The pedestal of an industrial robot is a round steel tube welded between two horizontal plates. Four upright ribs, one on each side, stiffen it. Design the rib.

- Tube: 305 mm outside, 8 mm wall. The column's axis is the datum.
- The plates' facing sides are 545 mm apart.
- Washers of the lower plate's bolts reach in to 210 mm from the axis, directly in front of two of the ribs. Leave room for a socket.
- The robot tilts the pedestal with up to 9.4 kN m, in any direction.
- The pedestal is welded and then painted as one piece, indoors.
- 1,600 ribs a year.

A rib works best far from the column's axis, but the bolt washers begin at 210 mm. A channel with its open side to the tube puts most of its steel outside and closes against the tube as a box.

I take a 90 × 40 mm section with 6 mm walls. The inner edges of its flanges touch the tube, and its back stands 187 mm from the axis, 23 mm clear of the washers.

Its area is 948 mm², centred 176 mm out. Two opposite ribs add 2 × 948 × 176² = 59 × 10⁶ mm⁴ to the tube's 82 × 10⁶, about 70% more stiffness, as long as the plates hold them at both ends. So each rib is the full 545 mm long and is welded to both plates.

Square saw cuts across S235 channel are the only work on the piece. It has no holes, and all four ribs are alike.

The part in OpenSCAD (millimetres):

```openscad
// Pedestal rib. Origin: the middle of its back, on the lower plate; z up, y toward the column's axis, which stands at y = 187.

$fn = 96;

FOOT_Z = 690;  // the arm's foot above the floor
BEAM_H = 40;
BEAM_Z = 12;
BEAM_TOP = BEAM_Z + BEAM_H;
RAIL_SEAT = 2;
RAIL_Z = BEAM_TOP - RAIL_SEAT;
BLOCK_H = 42;
BLOCK_SEAT = 1;
FACED = 18;
CARRIAGE_Z = RAIL_Z + BLOCK_H - BLOCK_SEAT;
DECK_Z = CARRIAGE_Z + FACED;
RIB = [90, 40, 6];
COLUMN_H = FOOT_Z - DECK_Z - 2 * FACED;

width = RIB[0];
depth = RIB[1];
wall = RIB[2];

module rib() {
    linear_extrude(COLUMN_H)
        difference() {
            translate([-width / 2, 0])
                square([width, depth]);
            translate([-width / 2 + wall, wall])
                square([width - 2 * wall, depth]);
        }
}

rib();
```
